The soldering robot's heater controller hangs on a column. I need its two sides, which together must also close it above and below. One part number for both, please: 600 a year.

Everything is measured from the middle of the case. The column's face is 60 mm to one side, with M4 threads 56 mm behind the middle, at heights -100, 0 and 100 mm. A 1.5 kg heater generator hangs inside the opposite side, with M4 threads 56 mm in front of the middle at the same heights.

Flat front and rear panels, 119 x 294 mm, lie with their backs 216 mm apart. Their M3 screws sit 53 mm either side of the middle, at heights -138, 38 and 138 mm, and need threads behind them.

The whole controller weighs about 4.5 kg. The generator runs at 60 °C and needs air. It works on mains of 110 to 230 V, so an M4 earth stud is welded inside each side, 60 mm in front of the middle and 128 mm below it. Indoors, handled by users.

Turned half round the vertical, a hole 56 mm behind the middle comes to lie 56 mm in front. So one pattern of three 4.5 mm holes meets the column on one side and the generator on the other, and a single part serves both.

Each is a shell of 1.5 mm DC01 sheet, 216 mm deep and 295 mm high. Its top and bottom flanges are 59.9 mm wide and meet the other shell's with a 0.2 mm gap, so there is no separate lid or floor. They are 215 mm long from front to rear and stop 0.5 mm short of each panel. At 208 mm, which the corners' relief would allow, they would leave a 4 mm slot along each panel, and a scrap of wire could fall in onto live parts. So they are that short only in the first 4 mm from the side's outer face, which leaves a hole about 2.5 mm wide at each corner, less than the vents' 3.5 mm. Flanges 14 mm wide at front and rear back the panels. Each has three 4.2 mm holes for press-in M3 nuts, since 1.5 mm is too thin for a lasting thread. The holes end 1.4 mm from the bend, which would draw them oval, so they are lasered at 3 mm and drilled out to 4.2 mm after bending.

Two rows of eight slots, 50 x 3.5 mm, one high and one low, let warm air rise through. Laser cutting and bending need no tool of their own; powder coating protects the steel. It must leave two 12 mm spots bare inside, 128 mm below the middle, one 60 mm in front of it and one 60 mm behind. Whichever side the part serves as, the front spot then takes the earth stud and the other the welder's return lead. The model still lacks the earth stud and the bare spots, and has the nut holes at 4.2 mm, not yet at the 3 mm to be lasered.

The part in CadQuery (millimetres):

```python
"""Case side."""

import cadquery as cq

SIDES = (-1, 1)
CLEARANCE = {2: 2.4, 3: 3.4, 4: 4.5, 5: 5.5, 6: 6.6, 8: 9}
CLINCH_HOLE = 4.2  # self-clinching nut M3
BEND_R = 2
COLUMN_Y = 208
BOLT_Y = 27
CASE_W, CASE_D, CASE_H, CASE_T, CASE_AT = 120, 216, 295, 1.5, (-320, 125, 251.5)
CASE_SCREWS = [(s * 53, z) for s in SIDES for z in (-138, 38, 138)]
CASE_MOUNTS = [(COLUMN_Y - BOLT_Y - CASE_AT[1], z) for z in (-100, 0, 100)]
CASE_FLANGE = 14

half, deep, high, corner = CASE_W / 2, CASE_D / 2, CASE_H / 2, CASE_T + BEND_R


def bent(plane, start, reach, length):
    """A channel of bent sheet, its flanges running from x = start to the panel at x = half."""
    return (
        cq.Workplane(plane)
        .moveTo(start, -reach)
        .lineTo(half - corner, -reach)
        .tangentArcPoint((half, corner - reach), relative=False)
        .lineTo(half, reach - corner)
        .tangentArcPoint((half - corner, reach), relative=False)
        .lineTo(start, reach)
        .lineTo(start, reach - CASE_T)
        .lineTo(half - corner, reach - CASE_T)
        .tangentArcPoint((half - CASE_T, reach - corner), relative=False)
        .lineTo(half - CASE_T, corner - reach)
        .tangentArcPoint((half - corner, CASE_T - reach), relative=False)
        .lineTo(start, CASE_T - reach)
        .close()
        .extrude(length / 2, both=True)
    )


side = bent("XZ", 0.1, high, 2 * (deep - corner - 0.5))
for z in (-high, high - CASE_T):  # past the corners' relief, top and bottom reach to 0.5 from the panels
    plate = cq.Workplane("XY").box(half - corner - 0.6, CASE_D - 1, CASE_T, centered=False)
    side = side.union(plate.translate((0.1, 0.5 - deep, z)))
side = side.union(bent("XY", half - CASE_FLANGE, deep, 2 * (high - corner - 0.5)))

vents = (
    cq.Workplane("YZ", origin=(half, -10, 0))
    .rarray(10, 140, 8, 2)
    .slot2D(50, 3.5, 90)
    .extrude(-CASE_T)
)
mounts = (
    cq.Workplane("YZ", origin=(half, 0, 0))
    .pushPoints(CASE_MOUNTS)
    .circle(CLEARANCE[4] / 2)
    .extrude(-CASE_T)
)
clinch_seats = (
    cq.Workplane("XZ")
    .pushPoints([(x, z) for x, z in CASE_SCREWS if x > 0])
    .circle(CLINCH_HOLE / 2)
    .extrude(deep, both=True)
)

result = side.cut(vents).cut(mounts).cut(clinch_seats)
```
